This part seats a drone's propeller motor on a 40 mm arm tube and houses its speed controller. With x outward along the tube's axis from below the motor: the tube ends at x = 54 and has a 24 mm lead hole on top at x = -26; the motor's flat base has a 42 mm spigot, 2 mm long, M4 holes at x = ±16, y = ±23, air holes that begin at y = ±30, and 9 mm holes for its leads at x = 40, y = 0 and at x = 37.6, y = ±13.7; a clamp under the tube brings M4 screws up at x = -34 and 42, y = ±26.5. The controller fills x = -86 to -12, 36 mm wide and 17.5 high, with two capacitors that stand 19 mm higher, under a cover with M3 screws at x = -84, y = ±22.5, and a key must reach the motor shaft's screw from below before the tube is fitted. It bears 216 N upward and 9 N m in pesticide spray; 1,200 are made yearly.

Tube seat, clamp flanges and the housing's outer sides all run along the tube, so one 6061-T6 extrusion gives them, cut to 146 mm. Milling opens the pocket and does the rest.

- **Width:** 56 mm at the top, just inside the motor's air holes.
- **Pocket:** its floor is 24.5 mm above the tube's axis, which leaves 4.5 mm of metal over the tube. The top face at 50 mm stands 8 mm above the controller's body.
- **Walls:** 3 mm beside the controller, and 9.5 mm where the motor's and cover's screws need thread.
- **Motor seat:** a 42.1 mm recess, 2.5 mm deep, cuts arcs into the thick walls and centres the spigot.
- **Flanges:** 8.5 mm thick and tapped M4. Thrust pulls the mount off the tube, with at most 216 × 42 / 76 / 2 = 60 N on a screw.
- **Floor openings:** 24 mm for the leads, 17 mm for the key, and two 3.3 mm drains.

Inboard of the clamp, the metal below the housing is milled away to save weight.

CAD program (CadQuery, mm):

```python
"""Motor mount."""

import cadquery as cq

SIDES = (1, -1)
PITCH = {3: 0.5, 4: 0.7, 5: 0.8, 6: 1.0, 8: 1.25}
TUBE_D = 40
TUBE_PAST = 54
LEAD_HOLE_X, LEAD_HOLE_D = -26, 24  # lets the plug on the controller's supply lead through
MOUNT_X, MOUNT_HALF, MOUNT_Z, MOUNT_TOP = (-92, TUBE_PAST), 28, 22, 50
CLAMP_X = (-46, TUBE_PAST)
CLAMP_HALF = 31
CLAMP_GAP = 0.5
CLAMP_WALL = 2.5
CLAMP_SCREWS_X, CLAMP_SCREW_Y, MOUNT_FLANGE_TOP = (-34, 42), 26.5, 9
POCKET_Z, POCKET_X, POCKET_HALF, POCKET_WAIST, POCKET_R = 24.5, (-89, 49), 25, 18.5, 6
BASE_SCREWS, KEY_HOLE_D, MOUNT_THREAD = (32, 46), 17, 10
DRAINS, DRAIN_D = [(-60, 22), (-60, -22)], 3.3  # in the pocket's floor
COVER_SCREWS = (-84, 22.5)
BASE_SPIGOT_D = 42
BASE_SPIGOT_L = 2


def grid(across, along):
    """The corners of a centred rectangle."""
    return [(i * across / 2, j * along / 2) for i in SIDES for j in SIDES]


def mirrored(half):
    """A whole outline from the corners of its +x half."""
    return [*half, *((-x, y) for x, y in reversed(half) if x)]


def tapped_hole(size, depth):
    """A blind thread that goes down from z = 0, with its deeper tapping hole."""
    core, end = (size - PITCH[size]) / 2, depth + 3 * PITCH[size]
    profile = [(0, 0), (size / 2, 0), (size / 2, -depth), (core, -depth), (core, -end), (0, -end - 0.6 * core)]
    return cq.Workplane("XZ").polyline(profile).close().revolve(360, (0, 0), (0, 1))


def mount_body():
    waist = TUBE_D / 2 - 2
    half = [(CLAMP_HALF, CLAMP_GAP), (CLAMP_HALF, MOUNT_FLANGE_TOP), (TUBE_D / 2 + CLAMP_WALL, MOUNT_FLANGE_TOP), (waist, MOUNT_Z), (MOUNT_HALF, MOUNT_Z), (MOUNT_HALF, MOUNT_TOP)]
    start, length = MOUNT_X[0], MOUNT_X[1] - MOUNT_X[0]
    tube = cq.Workplane("YZ", origin=(start, 0, 0)).circle(TUBE_D / 2).extrude(length)
    return (
        cq.Workplane("YZ", origin=(start, 0, 0))
        .polyline(mirrored(half)).close()
        .extrude(length)
        .cut(tube)
        .edges("|X and (not >Z)").fillet(0.8)
    )


def mount_pocket():
    """The speed controller's room, narrow where the screws of the motor and the cover go."""
    (x0, x1), boss = POCKET_X, BASE_SCREWS[0] / 2 + 7
    half = [(x0, POCKET_WAIST), (COVER_SCREWS[0] + 7, POCKET_WAIST), (COVER_SCREWS[0] + 14, POCKET_HALF), (-boss - 7, POCKET_HALF), (-boss, POCKET_WAIST),
            (boss, POCKET_WAIST), (boss + 7, POCKET_HALF), (x1, POCKET_HALF)]
    return (
        cq.Workplane(origin=(0, 0, POCKET_Z))
        .polyline([*half, *((x, -y) for x, y in reversed(half))]).close()
        .extrude(MOUNT_TOP)
        .edges("|Z").fillet(POCKET_R)
    )


MOUNT_CLAMP_HOLES = [(x, k * CLAMP_SCREW_Y) for x in CLAMP_SCREWS_X for k in SIDES]
COVER_HOLES = [(COVER_SCREWS[0], k * COVER_SCREWS[1]) for k in SIDES]

# the controller's housing overhangs the clamp
overhang = cq.Workplane().box(100, 100, 50).translate((CLAMP_X[0] - 50, 0, MOUNT_Z - 25))

top = cq.Workplane(origin=(0, 0, MOUNT_TOP))
floor = cq.Workplane(origin=(0, 0, POCKET_Z))
underside = cq.Workplane(origin=(0, 0, CLAMP_GAP))

mount = (
    mount_body()
    .cut(overhang)
    .cut(mount_pocket())
    .copyWorkplane(top).circle((BASE_SPIGOT_D + 0.1) / 2).cutBlind(-(BASE_SPIGOT_L + 0.5))
    .copyWorkplane(floor).circle(KEY_HOLE_D / 2).cutBlind(-POCKET_Z)
    .copyWorkplane(floor).pushPoints([(LEAD_HOLE_X, 0)]).circle(LEAD_HOLE_D / 2).cutBlind(-POCKET_Z)
    .copyWorkplane(underside).pushPoints(MOUNT_CLAMP_HOLES).circle(4 / 2).cutBlind(MOUNT_FLANGE_TOP + 1)
    .copyWorkplane(floor).pushPoints(DRAINS).circle(DRAIN_D / 2).cutBlind(-(POCKET_Z - MOUNT_Z + 1))
)
for size, places in ((4, grid(*BASE_SCREWS)), (3, COVER_HOLES)):
    for x, y in places:
        mount = mount.cut(tapped_hole(size, MOUNT_THREAD).translate((x, y, MOUNT_TOP)))

result = mount
```
